Four of these carry the plastic tank of a spraying drone between its legs.

Datum: the lower of two M5 threaded inserts in the tank's side; x out from the inserts' face, z up, mm.

1. The second insert is at z = 78. Moulding shrinkage can change that distance by up to 1.4.
2. An M6 rod in the leg runs horizontally, parallel to the tank's side, at x = 65.2, z = 23. The part is clamped along the rod between a sleeve 10 across and a hand nut.
3. The rod leaves up to 15 for the part's thickness.
4. Worst load, with the tank's weight shared unevenly: 150 N downward.
5. The tank is taken off often, once the rod is drawn out lengthwise; the part stays on it.
6. Chemicals and washing water. 1,600 a year.

The shape is a triangle: a tall foot on the tank and an eye on the rod. All of it lies in one plane, so it is laser-cut from 12 mm 6061-T6 plate. The eye's and foot's holes are then drilled in a jig, and the part is anodised.

The foot is 5 mm thick and 92 mm high. Its holes are 6.5 mm for M5 screws, which lets the two inserts be 1.5 mm off their spacing, just over the 1.4 mm that shrinkage can bring. The arms of the triangle meet the foot between the screws, so both heads are easy to reach.

The eye is closed, with a 6.2 mm hole and a 10 mm radius that covers the sleeve's end. A window leaves webs 7 mm wide. The foot is stressed most: the load puts 150 × 65.2 / 78 = 125 N on each insert, and over the 7.5 mm from the lower screw to the fillet this bends a section 12 × 5 mm. 940 N·mm / 50 mm³ is about 19 MPa, and 6061-T6 yields at 240 MPa or more, so the bracket is stiff rather than stressed.

The model, in CadQuery:

```python
"""Tank bracket, in the drone's coordinates: the brief's datum lies at x = 114, y = 0, z = 292."""

import math
import cadquery as cq

TRACK, SKID_Z, LEG_LEAN = 576, 24, 20.5
TIE_Z = 315
TANK_WAIST = 113
INSERT_HEAD = 1
BRACKET_T = 12
BRACKET_Z = (292, 370)
BRACKET_FOOT = 5
BRACKET_EYE_R, BRACKET_SLOPE, BRACKET_WEB = 10, 29, 7
BRACKET_HOLE = 6.5


def tan(a):
    return math.tan(math.radians(a))


def outline(points, depth):
    """A plate through the corners (x, z) or (x, z, radius), reaching depth to each side of y = 0."""
    plate = cq.Workplane("XZ").polyline([p[:2] for p in points]).close().extrude(depth, both=True)
    for x, z, radius in (p for p in points if len(p) > 2):
        plate = plate.edges(cq.selectors.NearestToPointSelector((x, 0, z))).fillet(radius)
    return plate


def leg_x(z):
    return TRACK / 2 - (z - SKID_Z) * tan(LEG_LEAN)


BRACKET_X, BRACKET_EYE_X = TANK_WAIST + INSERT_HEAD, leg_x(TIE_Z)


def bracket_wedge(inset):
    """The x of the point where the two edges that touch the eye's boss would meet, their lower one's z, and the upper one's z at any x."""
    r = BRACKET_EYE_R - inset
    apex, low = BRACKET_EYE_X + r / tan(BRACKET_SLOPE / 2), TIE_Z - r
    return apex, low, lambda x: low + (apex - x) * tan(BRACKET_SLOPE)


def bracket_side():
    (apex, low, upper), foot, (bottom, top) = bracket_wedge(0), BRACKET_X + BRACKET_FOOT, BRACKET_Z
    return [
        (BRACKET_X, bottom - 7),
        (foot, bottom - 7, 2),
        (foot, low, 5.5),
        (apex, low, BRACKET_EYE_R),
        (foot, upper(foot), 5.5),
        (foot, top + 7, 2),
        (BRACKET_X, top + 7),
    ]


def bracket_window():
    (_, low, upper), foot, end = bracket_wedge(BRACKET_WEB), BRACKET_X + BRACKET_WEB, BRACKET_EYE_X - BRACKET_EYE_R - 3
    return [(x, z, 5.5) for x, z in ((foot, low), (end, low), (end, upper(end)), (foot, upper(foot)))]


bracket_eye = cq.Workplane("XZ").center(BRACKET_EYE_X, TIE_Z).circle(6.2 / 2).extrude(BRACKET_T, both=True)
bracket_bores = (
    cq.Workplane("YZ", origin=(BRACKET_X, 0, 0))
    .pushPoints([(0, z) for z in BRACKET_Z])
    .circle(BRACKET_HOLE / 2)
    .extrude(BRACKET_FOOT + 1)
)

bracket = (
    outline(bracket_side(), BRACKET_T / 2)
    .cut(outline(bracket_window(), BRACKET_T))
    .cut(bracket_eye)
    .cut(bracket_bores)
)

result = bracket
```
